Between eight live transistor tabs, at up to 100 V DC, and the earthed aluminium bar they are clamped to, something must block current and let about 1 W a tab through. The bar's face is 117 x 20; measured from its lower left corner, the screws lie 16.3 up and at 10.8, 37, 48.8, 60.6, 72.4, 84.2, 96 and 107.8 along, each inside an insulating neck of 3.6 diameter, which ends in a recess in the bar's face, 5 in diameter and 1 deep. Each tab is 10.2 wide and reaches 3.1 above its screw; the assembly must withstand 500 V DC, and 1,000 sets are made a year.

One strip covers the whole bar, 117 x 20. Eight separate pads could each be left out or slip aside; a single piece is located by the eight necks, whose 3.6 diameter its holes match.

The material is heat-conducting silicone, 0.3 thick. It is soft enough to fill the roughness of tab and bar under the screws, so it needs no paste. The temperature drop is estimated at 2 K for each watt through a tab.

The strip ends level with the bar, 0.6 above the tabs. The surface path over that edge is 0.6 + 0.3 = 0.9 mm, the shortest of all, so the strip must not sit low. The 500 V test has to confirm it. The outline and holes are cut from sheet along a programmed path, with no tool to make.

CAD program (build123d, mm):

```python
"""Insulating strip."""

from build123d import *

BAR_X = 5
BAR_Z = 19.5
BAR_L = 117
BAR_H = 20
STRIP_T = 0.3
FET_Z, FET_LONE_X, FET_ROW_X, FET_PITCH = 35.8, 15.8, 42, 11.8
FET_XS = [FET_LONE_X] + [FET_ROW_X + k * FET_PITCH for k in range(7)]
BUSH_NECK_D = 3.6
TAB_SCREWS = [(x, FET_Z) for x in FET_XS]
thickness = STRIP_T
hole = BUSH_NECK_D
spots = TAB_SCREWS

with BuildPart() as bar:
    with BuildSketch(Plane.XZ):
        Rectangle(BAR_L, BAR_H, align=Align.MIN)
        with Locations(*[(x - BAR_X, z - BAR_Z) for x, z in spots]):
            Circle(hole / 2, mode=Mode.SUBTRACT)
    extrude(amount=thickness)

result = bar.part
```
